A folding drone arm is locked by an over-centre latch. This pin joins the tip of the latch lever to the link rod, and the operator's gloved fingers pull and push the latch by it. We build 4,800 latches a year.

Datum is the middle of the lever's width. The lever is cast aluminium, 25.3 mm wide over its two walls at the tip. The walls are 4.2 mm thick, with holes reamed to 10 mm. The rod meets the pin at the datum, square to it, and has a standard M5 thread. It is adjusted with a key from its end, which must stay within reach through the pin.

As the latch passes dead centre the rod pushes with 2.2 kN. The latch works by a squeeze of a few tenths of a millimetre, so play must stay below two tenths in all its joints together. It gets wet with fertiliser.

The rod loads the pin in the middle of a 17 mm gap, just where a thread has to cross it. Half the force at 10.5 mm, from the middle of a lever wall, gives 1,100 N × 10.5 mm = 11.6 N m. The section left beside an M5 hole then sees about 410 MPa. That rules out soft stainless; 420 is turned, tapped, hardened and ground, and still resists corrosion.

Ground to 9.96 mm, the pin has 0.04 mm of play in its reamed holes, which leaves most of the allowance for the other joints.

The M5 thread runs right through, so a key can reach the rod's end from the far side.

At 64 mm long, the pin stands out 19 mm on each side of the lever, a grip for a gloved finger on either hand. The ends have 0.6 mm chamfers, which also lead it into the holes.

The model, in build123d:

```python
"""Cross pin. Its ends are the grip by which the latch is worked."""

from build123d import *

LATCH_PIN_D = 10
CROSS_PIN_L = 64
ROD_D = 5
PIN_PLAY = 0.04
X = Vector(1, 0, 0)
CUT = Mode.SUBTRACT
PITCH = {3: 0.5, 4: 0.7, 5: 0.8, 6: 1, 8: 1.25}


def outline(points, r=0, plane=Plane.XY):
    """A sketch of a polygon with its corners rounded."""
    turn = sum(a[0] * b[1] - a[1] * b[0] for a, b in zip(points, [*points[1:], points[0]]))
    with BuildSketch(plane) as sketch:
        Polygon(*(points if turn > 0 else points[::-1]), align=None)
        if r:
            fillet(sketch.vertices(), r)
    return sketch.sketch


def turned(profile, r=0):
    """A profile of (radius, height) revolved about Z."""
    with BuildPart() as part:
        revolve(outline(profile, r, Plane.XZ), Axis.Z)
    return part.part


def hole(at, along, d, depth, ream=None):
    return dict(at=tuple(at), along=tuple(along), d=d, depth=depth, **({"ream": ream} if ream else {}))


def tapped(at, along, m, length, fine=None):
    pitch = fine or PITCH[m]
    return dict(hole(at, along, round(m - pitch, 2), length + 3 * pitch), tap=m, tap_depth=length, **({"pitch": fine} if fine else {}))


def drilled(holes):
    """What the drills, reamers and taps of a list of holes take away."""
    tools = []
    for h in holes:
        r, big, depth = h.get("ream", h["d"]) / 2, h.get("tap", 0) / 2, h["depth"]
        sink = h.get("countersink", 0) / 2
        wall = [(big, 0), (big, h["tap_depth"]), (r, h["tap_depth"])] if big else [(sink, 0), (r, sink - r)] if sink else [(r, 0)]
        tools.append(turned([(0, 0), *wall, (r, depth), (0, depth + 0.6 * r)]).moved(Plane(h["at"], z_dir=h["along"]).location))
    return tools


def pin_profile(d, length, edge=0.6):
    r, h = (d - PIN_PLAY) / 2, length / 2
    return [(r - edge, h), (r, h - edge), (r, edge - h), (r - edge, -h)]


ROD_FINE = 0.5
CROSS_PIN_HOLES, LINK_PIN_HOLES = ([tapped((LATCH_PIN_D / 2, 0, 0), -X, ROD_D, LATCH_PIN_D + 2, fine)] for fine in (None, ROD_FINE))
d = LATCH_PIN_D
length = CROSS_PIN_L
holes = CROSS_PIN_HOLES

with BuildPart() as part:
    add(turned([(0, length / 2), *pin_profile(d, length), (0, -length / 2)]))
    add(drilled(holes), mode=CUT)

result = part.part
```
